- Bottom of the sump under two acid baths and a rinser. It must take a lost bath, 12 L of hydrofluoric acid, or 8.4 L of dumped rinse water, and drain it.
- Datum: bench centre x = 0, front y = 0.
- All neighbours are PP. Cheeks: inner faces x ±638, with grooves 3 mm deep that fall 1° to the rear. Front wall y 302, back wall y 1088. In each side compartment the front wall has an opening to the pump bay's tray, from x ±215 to ±365, with its sill 13 mm above the sheet's front edge.
- Two 12 mm baffles at x ±160 part the sump into three. The end walls carry them.
- Upright drain pipes, 50 mm: x -255, 88 and 255, all at y 985.
- Upright tube glands, 20 mm: (-395, 780), (290, 920), (85, 490), (-130, 815), (-115, 352).
- Upright air glands, 12 mm: (-20, 720), (20, 720), (62, 690).
- Every passage must be tight.
- Yearly need: 40.

Eleven pipes and glands cross this floor, and none may leak, so everything is welded. I use 12 mm PP sheet, which bears the acid and joins all its neighbours.

- **Fall:** the sheet lies in the cheeks' sloping grooves and drops 786 × tan 1° = 13.7 mm to the rear.
- **Gutters:** one in each compartment, 70 mm wide and 4 mm deep, leads sideways to the drain. Behind it a film of up to 1.2 mm stays along the back wall.
- **Baffle grooves:** 3 mm deep and 12.3 mm wide; they place the baffles for welding.
- **Holes:** 0.4 mm larger than their pipes and glands. These stand upright in a sheet that leans 1°, which alone takes 0.2 mm.
- **Overflow:** with its drain blocked, a side compartment holds only some 7.5 L up to the sill in the front wall, 20 mm deep on average. The rest of a lost bath runs into the pump bay's tray, so the drains must be kept clear.
- **Strength:** behind a closed front wall, 12 L in a side compartment of 472 × 786 mm would stand 32 mm deep on average, and about 41 mm in the gutter. Across 472 mm that gives about 1.1 MPa in the 8 mm left there; the sill keeps it below that.

The model, in CadQuery:

```python
"""Sump floor. Three compartments, each with a gutter to its own drain."""

from math import cos, radians, sin
import cadquery as cq

T = 12  # white PP sheet
XO = 650
DEPTH = 1100
XI = XO - T
HOUSING = 3
HOUSING_PLAY = 0.3
HOUSED = (-XI - HOUSING, XI + HOUSING)
STEP_Y = 290
BACK_Y = DEPTH - T
SUMP_Z = 470
DECK = (890, 905)
SEAM_X = 160
WELD_GAP = 0.4
SUMP_FLOOR = (HOUSED, (STEP_Y + T + 0.1, BACK_Y), (SUMP_Z, SUMP_Z + T))  # before it is tilted about its rear edge
BAFFLE = ((SEAM_X - T / 2, SEAM_X + T / 2), (STEP_Y + T, BACK_Y), (SUMP_Z + T - HOUSING, DECK[0]))
GUTTER = (70, 4)
BATH_SUNK = 60
BATHS = [(-380, 553, 0), (450, 529, -BATH_SUNK)]  # the left one lies on its deck plate by a collar and flange, the right one hangs under its own
BATH_DRAIN = (-15, -5)
RINSER = (0, 560)
SPRAY_FEED = (-40, 190)
RINSER_FILL = (85, -70)
DI_TAP = (-115, 352)
DRAIN_PASSES = [(BATHS[0][0] + BATH_DRAIN[0], 780), (290, 920)]
SMALL_GLAND = 20
DRAIN_X = (-255, 88, 255)
DRAIN_Y = 985
AIR_GLANDS = [(-20, 720), (20, 720), (62, 690)]  # to the dump valve and the bubbler


def mid(ends):
    return (ends[0] + ends[1]) / 2


def size(ends):
    return ends[1] - ends[0]


def about(half, middle=0):
    return (middle - half, middle + half)


def polar(start, length, angle):
    return (start[0] + length * cos(radians(angle)), start[1] + length * sin(radians(angle)))


def within(centre, point):
    return (centre[0] + point[0], centre[1] + point[1])


SPRAY_HEADING = 144
SPRAY_RISER = polar(within(RINSER, SPRAY_FEED), 111, SPRAY_HEADING)
SUMP_PASSES = [*DRAIN_PASSES, within(RINSER, RINSER_FILL), SPRAY_RISER, DI_TAP]

# The board's top face, in the bench's sizes, with the board's corner at the origin
top = cq.Workplane("XY", origin=(-SUMP_FLOOR[0][0], -SUMP_FLOOR[1][0], T))

part = (
    cq.Workplane("XY")
    .box(size(SUMP_FLOOR[0]), size(SUMP_FLOOR[1]), T, centered=False)
    .copyWorkplane(top)
    .pushPoints(SUMP_PASSES)
    .hole(SMALL_GLAND + WELD_GAP)
    .copyWorkplane(top)
    .pushPoints(AIR_GLANDS)
    .hole(12 + WELD_GAP)
    .copyWorkplane(top)
    .pushPoints([(x, DRAIN_Y) for x in DRAIN_X])
    .hole(50 + WELD_GAP)
)

# Gutters
side = (BAFFLE[0][1] + 15, XI - 15)
for ends in ((-side[1], -side[0]), about(BAFFLE[0][0] - 15), side):
    gutter = (
        top.moveTo(mid(ends), DRAIN_Y)
        .rect(size(ends), GUTTER[0])
        .extrude(-GUTTER[1])
        .edges("|Z")
        .fillet(12)
    )
    part = part.cut(gutter)

# Housings for the two baffles
housings = (
    top.pushPoints([(x, mid(SUMP_FLOOR[1])) for x in (-SEAM_X, SEAM_X)])
    .rect(size(BAFFLE[0]) + HOUSING_PLAY, size(SUMP_FLOOR[1]))
    .extrude(-HOUSING)
)

result = part.cut(housings)
```
